A toy robot senses a hand by infrared echo. Two emitters sit beside one receiver, and no light may reach the receiver inside the chest. We need the piece that surrounds each emitter: 400,000 a year.

Datum: the flat seat behind the chest wall, on the emitter's axis.
- Ahead of the seat is an 8.2 mm hole. The chest curves, so its skin lies about 4.6 mm ahead on the axis but only 3.4 mm at the hole's outer edge. The piece may stand proud there by up to 1 mm.
- The circuit board's face is 5.7 mm behind the seat.
- The emitter stands on the board: 5 mm diameter, 8.6 mm high, with a 5.8 mm collar 1 mm high at its foot.
- A foam washer, 9 × 6 × 1 mm, is stuck to the board round it. It should be squeezed to about 0.7 mm.
- The receiver's window is 11 mm to one side and has a 10.2 mm flange.

The board is screwed down afterwards and holds everything in. There is no other load.

The light must leave ahead and nowhere else, so this is a closed tube in carbon-black ABS, which is opaque at 940 nm. It is injection moulded.

It is 9.2 mm long. The front ends 4.2 mm ahead of the seat: just under the skin on the axis, and about 0.8 mm proud at the outer edge. The foot ends 5.0 mm behind it, which leaves 0.7 mm for the washer. The squeezed foam closes the gap at the board and pushes the flange against its seat.

The flange is 10.2 mm across and 1.1 mm thick. Next to the receiver's equal flange that leaves 0.8 mm.

The bore is 5.24 mm at its narrowest, close round the lens, and widens to 6.3 mm at the foot to clear the collar and to guide the emitter in. A short flare opens the mouth. Since the bore widens both ways, two core pins meet at the narrowest place and both pull free.

The part in CadQuery (millimetres):

```python
"""Emitter tube. Opaque and open only ahead: it keeps an emitter's light from the receiver. Its foot presses a foam seal on the board."""

import cadquery as cq

WINDOW_R = 4
WINDOW_SEAT = -23.2
WINDOW_FLANGE = 1.1
TUBE_FACE = -27.4
LED_R = 2.5
LED_FLANGE_R = 2.9
SEAL_GAP = 0.7
BOARD = 1.2
SENSOR_Y = -16.3

TUBE_ENDS = (WINDOW_SEAT - TUBE_FACE, WINDOW_SEAT - SENSOR_Y + BOARD + SEAL_GAP)

face, foot = TUBE_ENDS
outside = [
    (LED_R + 0.45, face),
    (WINDOW_R - 0.3, face),
    (WINDOW_R - 0.05, face - 0.25),
    (WINDOW_R, 0),
    (WINDOW_R + 1.1, 0),
    (WINDOW_R + 1.1, -WINDOW_FLANGE),
    (WINDOW_R + 0.3, -WINDOW_FLANGE),
    (WINDOW_R + 0.25, foot),
]
emitter_bore = [
    (LED_FLANGE_R + 0.25, foot),
    (LED_FLANGE_R + 0.1, foot + 0.6),
    (LED_R + 0.2, foot + 1.6),
    (LED_R + 0.12, face - 0.5),
]

result = (
    cq.Workplane("XZ")
    .polyline(outside + emitter_bore)
    .close()
    .revolve(360, (0, 0, 0), (0, 1, 0))
)
```
